- One of four landing legs of a 25 kg spraying drone. It also holds up a corner of the tank.
- Datum: centre of the leg's top end; z up, x outward from the craft.
- Top socket: 20.3 mm bore from z = 0 down to −32, with an M4 cross bolt along x at z = −14.
- Tank clamp: 20 mm bore from z = −97 to −108. The leg is pushed up through it from below.
- Ground at z = −379. The foot stands 100 mm outward and ends in a rubber plug that adds 5 mm.
- Worst load: 368 N upward at the foot, in a hard landing.
- Stubble, mud and fertiliser.
- Volume: 1,200 a year.

Socket and clamp share one upright axis, while the foot stands 100 mm outside it. One bend joins the two, so the leg is bent from 20 mm tube.

The landing load bends the upper part with 368 N x 100 mm = 37 N m. With a 1.5 mm wall that is 98 MPa. The bolt's hole lies in the plane of bending and would raise it to 138 MPa if the full moment reached it. 6061-T6 yields at about 240 MPa.

The top 123 mm is straight, so the leg slides through the clamp up to the socket's floor and the bend begins 15 mm below the clamp. The bend is 23° at a radius of 80 mm, four diameters. The 4.2 mm cross hole is drilled after bending, in a jig, so that it lines up with the splay and sets the foot's direction. The tube is anodised.

The model, in CadQuery:

```python
"""Leg."""

import math
import cadquery as cq

ARM_Z = 398
LEG_D = 20
LEG_WALL = 1.5
LEG_TOP = 379
KNEE_Z = 240
KNEE_RADIUS = 80
SPLAY = 23
FOOT_H, FOOT_EDGE = 5, 2
TEE_BOLT = 33
TEE_BOLT_HOLE = 4.2


def sin(degrees):
    return math.sin(math.radians(degrees))


def cos(degrees):
    return math.cos(math.radians(degrees))


def tan(degrees):
    return math.tan(math.radians(degrees))


KNEE_RUN = KNEE_RADIUS * tan(SPLAY / 2)
SOLE_Z = (LEG_D / 2 - FOOT_EDGE) * sin(SPLAY) + FOOT_EDGE * (1 - cos(SPLAY))
THIGH_L = LEG_TOP - KNEE_Z - KNEE_RUN
SHIN_L = (KNEE_Z - SOLE_Z) / cos(SPLAY) - KNEE_RUN - FOOT_H
LEG_HOLE = (0, 0, ARM_Z - TEE_BOLT - LEG_TOP)


def knee(angle):
    """The point of the knee's arc at an angle from its start."""
    return KNEE_RADIUS * (1 - cos(angle)), -THIGH_L - KNEE_RADIUS * sin(angle)


path = (
    cq.Workplane("XZ")
    .lineTo(0, -THIGH_L)
    .threePointArc(knee(SPLAY / 2), knee(SPLAY))
    .line(SHIN_L * sin(SPLAY), -SHIN_L * cos(SPLAY))
)
leg = (
    cq.Workplane("XY")
    .circle(LEG_D / 2)
    .circle(LEG_D / 2 - LEG_WALL)
    .sweep(path)
)
bolt_hole = (
    cq.Workplane("YZ", origin=LEG_HOLE)
    .circle(TEE_BOLT_HOLE / 2)
    .extrude(LEG_D / 2, both=True)
)

result = leg.cut(bolt_hole)
```
